- Clamps the inner ring of a crossed roller bearing on the output flange of a robot joint, and gives the joint's output seal a surface to run on.
- Datum: the bearing's front face. Its inner ring spans 60 to 73.7 mm in diameter. The outer ring begins at 74.7 mm, moves relative to it and mustn't be touched.
- The flange carries an M60 × 1 external thread from 0.6 to 10.5 mm ahead of the datum.
- The seal's lip runs on 70 mm, between 0.5 and 4.5 mm.
- The next link's face lies at 10.5 mm and must not press on this part.
- Peak tilting moment 333 N m over a 74 mm roller circle: about 4.5 kN of axial pull.
- Grease behind, condensation in front; 240 wanted a year. Assembly is from the front only.

A rubber lip rubs on this ring for years, so it is steel: aluminium would wear into a groove there. Condensation reaches the front of the lip's track, where rust would wear the lip, and on a plain steel such as C45 blackening hardly slows rust. So the ring is stainless steel X20Cr13, bought quenched and tempered, turned and threaded in the lathe, and left bright.

Turning alone leaves a fine spiral, which pumps grease past the lip as the joint turns. The 70 mm outside is therefore plunge-ground to Ra 0.2 to 0.8 µm after it is turned.

The bore is threaded M60 × 1 and the outside is 70 mm, the seal's size. That gives a 5 mm wall, of which 4.2 mm bears on the bearing's inner ring between the chamfers, and stays more than 2 mm inside the outer ring.

It is 10 mm long, 0.5 mm short of the next link, so it presses on the bearing and on nothing else. About 9 mm of thread engages. The tilting moment pulls hardest on one side, as hard there as 4 × 333 N m / 60 mm = 22 kN spread all round. Over some 1270 mm² of thread that is about 17 MPa of shear, some 6% of the 290 MPa that X20Cr13 bears before it yields.

Since only the front can be reached, four holes, 2.5 mm in diameter and 3 mm deep, take a face spanner. They sit in the middle of the 5 mm wall, with 1.25 mm of metal on each side, and leave the seal's surface whole. The outer edges are chamfered, so the lip isn't cut as it slides on.

The part in build123d (millimetres):

```python
"""Large lock ring. The bearing's front face is at z = 61, and z runs forward, toward the next link. Screws on the output flange, with threadlocker, and clamps the bearing's inner ring and nothing else. The output seal runs on it; a face spanner takes its four holes.
Stainless steel X20Cr13, quenched and tempered, left bright; the outside is plunge-ground to Ra 0.2 to 0.8 micrometres for the seal's lip."""

import math
from dataclasses import dataclass
from build123d import *

STOUT = 2.28
CIRCLIP = {16: (1, 15.2, 3.7, 2.2), 17: (1, 16.2, 3.8, 2.3), 19: (1.2, 18, 3.9, 2.5), 20: (1.2, 19, 4, 2.6), 24: (1.2, 22.9, 4.4, 3), 25: (1.2, 23.9, 4.4, 3)}  # DIN 471: thickness, groove, lug, width


def circle_of(pcd, n, start=0, step=None):
    return [(pcd / 2 * math.cos(a), pcd / 2 * math.sin(a)) for a in (math.radians(start + k * (step or 360 / n)) for k in range(n))]


@dataclass(frozen=True)
class Drive:
    """One size of joint cartridge. Its z runs toward the output, from the ledge that it is bolted to."""

    name: str
    size: int  # strain wave set: frame size, outer diameter, width, pitch diameter, pilot, length of the cup
    od: float
    width: float
    teeth_d: float
    pilot: float
    cup: float
    boss: float  # flexspline's boss: diameter, thickness, bore
    boss_t: float
    spigot: float
    pcd: float  # through bolts: circle, thread, number (each third is short and holds the cartridge together), lengths
    m: float
    n: int
    short: int
    long: int
    out_pcd: float  # output screws: circle, number, thread, length; dowel and its circle; thickness of the link's floor
    out_n: int
    out_m: float
    out_screw: int
    dowel: float
    dowel_pcd: float
    floor: float
    roller: tuple  # crossed roller bearing: bore, outside, width, rollers' circle
    seal: tuple  # output seal: bore, outside, width
    lock: tuple  # lock ring on its inner ring: the thread's pitch, the spanner's holes
    shoulder_t: float  # the output flange's shoulder behind that ring
    cap_t: float
    flange_t: float
    motor: tuple  # frameless motor: outside, stack, end winding, stator's bore, rotor's bore, rim
    case: float  # motor housing's outside
    ball: tuple  # shaft bearings: bore, outside, width, name
    retainer: tuple  # of the rear one: its screws' circle, thread and length, and its own thickness
    key_sizes: tuple  # width and length of the keys under wave generator and brake hub
    spring: tuple  # wave washer on the front one: outside, inside, thickness, height fitted and free, newtons
    lip: tuple  # shaft seal: outside, width
    tube: tuple  # cable tube: ground outside, the stock's outside, bore
    tube_lip: tuple  # its seal, in the shaft's nose: outside, width
    tail: tuple  # its bearing, in the shaft's tail: outside, width, name
    brake: tuple  # body, height
    post: tuple  # standoffs, the brake's screws and the leads: circle, thread; the standoffs' length
    rated: tuple  # N m of the joint rated and peak, of the motor and of the brake; degrees a second
    grams: tuple  # gear set, roller bearing, stator, rotor, brake, drive board
    amps: int  # the drive's peak
    cores: tuple  # diameters of a 48 V core in its tube and of a motor's lead

    journal = property(lambda j: j.ball[0] + TIGHT_SHAFT)  # the shaft's seats for bearings and rotor
    rotor_seat = property(lambda j: j.motor[4] - 0.03)
    wave_bore = property(lambda j: j.ball[0] - 1)
    rim = property(lambda j: j.od + 4)  # motor housing's flange
    recess = property(lambda j: j.flange_t + 1.5)
    gear_z = property(lambda j: j.flange_t + j.width)
    boss_z = property(lambda j: j.gear_z + j.cup)
    roller_z = property(lambda j: j.boss_z + j.shoulder_t)
    cap_z = property(lambda j: j.roller_z + j.roller[2])
    nose_z = property(lambda j: j.cap_z + j.cap_t)
    out_z = property(lambda j: j.nose_z + j.m + 1)
    stand = property(lambda j: j.out_z - j.recess)  # output face beyond the housing's end
    plate_z = property(lambda j: j.flange_t - 2.5)
    stack_z = property(lambda j: j.plate_z - 1 - j.motor[2] - j.motor[1])
    front_z = property(lambda j: j.stack_z + j.motor[1] + 2.8)  # front bearing
    seal_z = property(lambda j: j.front_z + j.ball[2] + j.spring[3] + 0.2 + j.lip[1])  # the shaft seal's front
    wave_z = property(lambda j: (j.seal_z + 0.7, j.seal_z + 1.7 + j.key_sizes[0][1]))  # wave generator's hub, from its shoulder to its circlip
    tip_z = property(lambda j: j.wave_z[1] + 5)  # the shaft's nose
    wall_z = property(lambda j: j.stack_z - j.motor[2] - 1)
    rear_z = property(lambda j: j.wall_z - j.ball[2])  # rear bearing, between the housing's lip and the retainer
    back_z = property(lambda j: j.rear_z - BACK_LIP)  # the brake's seat
    brake_pilot = property(lambda j: j.case - 2.4)  # the rim round that seat
    hub_z = property(lambda j: j.rear_z - j.key_sizes[1][1] - 0.6)  # the brake hub's end
    ring_z = property(lambda j: j.back_z - j.brake[1] - 2.5)  # encoder rings' faces
    tail_z = property(lambda j: j.ring_z + 2.5)  # the shaft's tail
    tube_z = property(lambda j: j.out_z - 2.5)  # where the cable tube stops in the output flange
    board_z = property(lambda j: j.back_z - j.post[2])  # drive board's front face
    keys = property(lambda j: ((*j.key_sizes[0], j.wave_bore / 2, sum(j.wave_z) / 2), (*j.key_sizes[1], j.ball[0] / 2, (j.rear_z + j.hub_z) / 2 + 0.2)))  # each with its seat's radius, and its middle
    grooves = property(lambda j: ((j.wave_bore, j.wave_z[1] - 0.1), (j.ball[0], j.hub_z - CIRCLIP[j.ball[0]][0])))  # the hubs' circlips: size, and where the groove begins
    relief = property(lambda j: (j.roller[0] - 1.4 * j.lock[0], j.cap_z - 1.2, 1.8))  # behind the lock ring's thread: its root, where it begins, its width
    lock_z = property(lambda j: j.out_z - 0.5)  # the lock ring's front, clear of the next link
    room = property(lambda j: j.od + 2)  # bore of the hub that turns round the nose
    ledge_t = property(lambda j: 2 * j.m + 2)  # the wall that the long bolts screw into
    shorts = property(lambda j: circle_of(j.pcd, j.n)[::3])
    longs = property(lambda j: [p for k, p in enumerate(circle_of(j.pcd, j.n)) if k % 3])
    outs = property(lambda j: circle_of(j.out_pcd, j.out_n))
    pin = property(lambda j: circle_of(j.dowel_pcd, 1, 180 / j.out_n))
    posts = property(lambda j: circle_of(j.post[0], 3))
    ears = property(lambda j: circle_of(j.post[0], 3, BRAKE_EARS))
    retainer_screws = property(lambda j: circle_of(j.retainer[0], 4, 15))
    retainer_z = property(lambda j: j.wall_z + j.retainer[3] - j.retainer[2])  # under their heads, which are sunk below the brake's seat
    leads = property(lambda j: circle_of(j.post[0], 3, 45, 15))  # the sockets of the motor's three phases, on the board's front
    brake_lead = property(lambda j: circle_of(j.post[0], 1, 300)[0])
    lanes = property(lambda j: circle_of(j.cores[0] + COAX + 0.1, 4, -15))  # where the four cores of the harness lie in the tube, round the camera's cable
    reach = property(lambda j: j.case / 2 - 12.5)  # from the axis to their sockets, on the board's back
    plugs = property(lambda j: [circle_of(2 * j.reach, 1, angle)[0] for angle in (30, 60, 90, 150)])
    onward = property(lambda j: [(-2, (k - 1.5) * (j.cores[0] + 1.6) - j.reach) for k in range(4)])  # the sockets of the next four, which leave along its x
    plug_z = property(lambda j: j.board_z - BOARD - 3)


LARGE = Drive("large", 32, 110, 14, 81.3, 90, 24, 52, 5, 26, 100, 5, 12, 65, 75, 40, 8, 8, 16, 4, 50, 8, (60, 90, 13, 74.2), (70, 78, 4), (1, 2.5), 3, 4.5, 7,
              (85, 23, 5.5, 63, 51, 2.2), 91, (25, 37, 7, 6805), (46, 2.5, 6, STOUT), ((4, 10), (3, 8)), (36.6, 31, 0.5, 1.7, 3, 100), (32, 4), (15, 15.875, 12.7), (21, 3), (21, 4, 6702),
              (66, 15), (76, 3, 20), (137, 333, 2.4, 3, 180), (890, 330, 461, 191, 260, 45), 45, (3, 3))
TIGHT_SHAFT = 0.01
BACK_LIP = 1
BRAKE_EARS = 90
COAX = 1.8  # the camera's cable
BOARD = 1.6


def turned(*points, plane=Plane.XZ):
    """Half section of a round piece through (radius, z); a third number is a chamfer on that corner."""
    points, corners = tuple(p for p, q in zip(points, points[1:] + points[:1]) if p[:2] != q[:2]), []
    for before, at, after in zip(points[-1:] + points[:-1], points, points[1:] + points[:1]):
        here = Vector(*at[:2])
        corners += [here + (Vector(*p[:2]) - here).normalized() * at[2] for p in (before, after)] if len(at) > 2 else [here]
    with BuildSketch(plane) as half:
        with BuildLine():
            Polyline(*corners, close=True)
        make_face()
    return half.sketch


def discs(d, spots, plane=Plane.XY):
    """Circles of one diameter."""
    with BuildSketch(plane) as flat:
        with Locations(*spots):
            Circle(d / 2)
    return flat.sketch


def level(z):
    return Plane.XY.offset(z)


j = LARGE

bore, outside = j.roller[0] / 2, j.seal[0] / 2
with BuildPart() as ring:
    revolve(turned((bore, j.cap_z, 0.2), (outside, j.cap_z, 0.3), (outside, j.lock_z, 0.5), (bore, j.lock_z, 0.2)), Axis.Z)
    extrude(discs(j.lock[1], circle_of(bore + outside, 4, 45), level(j.lock_z)), -3, mode=Mode.SUBTRACT)

result = ring.part
```
